- Holds two batteries end to end, low in the hull of a tracked robot, and stops them sliding sideways.
- Each battery is 197 mm long, 165 mm wide, 170 mm high and weighs 6.5 kg. A 6 mm divider stands between them.
- Underneath is a flat keel, 60 mm wide, along the centre line.
- A 20 mm round post stands at each end of the row, 210 mm from the middle. An M8 screw comes up through the keel into each post, and the tray lies between the two.
- At the keel's top the hull's wall is 96 mm from the centre line, and widens upward.
- Knocks of 4 g from any side. A bar above holds the batteries down.
- Inside a closed hull that may be damp, -10 to 50 °C.
- 10 a year.

The keel and the posts already hold the tray down, so all it needs is a floor and two sides. A channel gives both from one blank with two bends, and needs no tool of its own for ten a year. I take 2 mm 5052-H32, which bends without cracking at an inner radius of 2 mm.

It is 174 mm wide outside and 170 inside, which leaves 2.5 mm beside each battery. At 87 mm from the centre line, its rounded corners clear the hull's curve by about 5 mm.

The sides are 30 mm high. A 4 g knock is 255 N a battery. If all of it pushed at the top edge, 26 mm above the bend, it would make 6.6 N m over 197 mm of sheet: about 50 MPa, a quarter of yield.

The tray is 440 mm long, so its ends pass the posts' centres by 10 mm. A 9 mm hole at each post lets the M8 screw through, and the post clamps the floor to the keel. The ends stay open.

The model, in build123d:

```python
"""Battery tray."""

from build123d import *

SIDES = (-1, 1)  # right, left; or rear, front
CLEAR = {3: 3.4, 4: 4.5, 5: 5.5, 6: 6.6, 8: 9, 10: 11, 12: 12.5}
BATTERY = (197, 165, 170)
DIVIDER_T = 6
BATTERY_TRAY = (440, 174, 30, 2)
POST_D = 20
POST_X = BATTERY[0] + (DIVIDER_T + POST_D) / 2
POSTS = [(end * POST_X, 0) for end in SIDES]


def rounded(corners, radius=None):
    """A polygon whose corners have one radius, or each its own as a third number."""
    with BuildSketch() as sketch:
        Polygon(*(c[:2] for c in corners), align=None)
        for corner in corners:
            if r := corner[2] if len(corner) > 2 else radius:
                fillet(sketch.vertices().sort_by_distance(corner[:2])[0], r)
    face = sketch.sketch.face()
    return face if face.normal_at().Z > 0 else -face


def holes(points, d):
    with Locations(*points):
        Hole(d / 2)


def channel(length, width, height, sheet):
    """Sheet bent to a U that opens upward, lying along x. The inner radius is the sheet's thickness."""
    with BuildPart() as part:
        with BuildSketch(Plane.YZ):
            for inset, mode in ((0, Mode.ADD), (sheet, Mode.SUBTRACT)):
                y, r = width / 2 - inset, 2 * sheet - inset
                add(rounded([(-y, inset, r), (y, inset, r), (y, height), (-y, height)]), mode=mode)
        extrude(amount=length / 2, both=True)
    return part.part


size = BATTERY_TRAY

with BuildPart() as part:
    add(channel(*size))
    holes(POSTS, CLEAR[8])

result = part.part
```
